A clock's mainspring is a steel strip, 0.5 mm thick, with a round 4.6 mm eye at each end. One hook holds the inner eye on the barrel's arbor, and an identical one holds the outer eye in the barrel. That makes 100 hooks a year.

Measured from the surface that the hook stands on:

- In the barrel, a 2.2 mm hole goes through a 2.5 mm wall. A chain winds over the outside, so nothing may stand out there.
- In the arbor, which is 20 mm across, a 2.2 mm hole is 5 mm deep.
- The spring pulls along the surface, with up to 210 N at the arbor.
- The eye must go on by hand and not slip off while the spring pulls.
- The next coil lies over the hook, so it should be low.
- The hook is never removed. It runs in oil.

The eye has to pass over the head and then be trapped, so the hook is a shouldered stud. Its head is 4.4 mm across, just under the 4.6 mm eye. Behind it, a 3 mm neck lets the strip slide sideways under 0.7 mm of overhang. The neck is 0.6 mm long for a 0.5 mm strip, and the head 0.5 mm thick, so only 1.1 mm stands up under the next coil.

The stem is 2.22 mm across, a light press in the 2.2 mm hole, with a 0.5 mm lead-in. It is 2.5 mm long, so it ends flush with the barrel's outside and the chain runs clear.

Steel C45 has ample strength: 210 N on the stem's 3.9 mm² is 54 MPa in shear. The hook is turned complete from bar and oiled. Being round, it needs no setting to an angle when it is pressed in.

CAD program (FreeCAD, mm):

```python
"""Spring hook."""

import FreeCAD as App
import Part
from FreeCAD import Vector

LIGHT, LEAD_IN = 0.02, 0.5  # press fit of small or hollow seats, cone on spigots and seats

SPRING_T = 0.5
EYE = 4.6
HOOK_D = 3
HOOK_SEAT = 2.2
HOOK_L = 2.5

seat_d = HOOK_SEAT + LIGHT
head_d = EYE - 0.2

profile = [
    Vector(0, 0, -HOOK_L),
    Vector((seat_d - LEAD_IN) / 2, 0, -HOOK_L),
    Vector(seat_d / 2, 0, -HOOK_L + LEAD_IN),
    Vector(seat_d / 2, 0, 0),
    Vector(HOOK_D / 2, 0, 0),
    Vector(HOOK_D / 2, 0, SPRING_T + 0.1),
    Vector(head_d / 2, 0, SPRING_T + 0.1),
    Vector(head_d / 2, 0, SPRING_T + 0.6),
    Vector(0, 0, SPRING_T + 0.6),
]

face = Part.Face(Part.makePolygon(profile + profile[:1]))
result = face.revolve(Vector(0, 0, 0), Vector(0, 0, 1), 360)
Part.show(result)
```
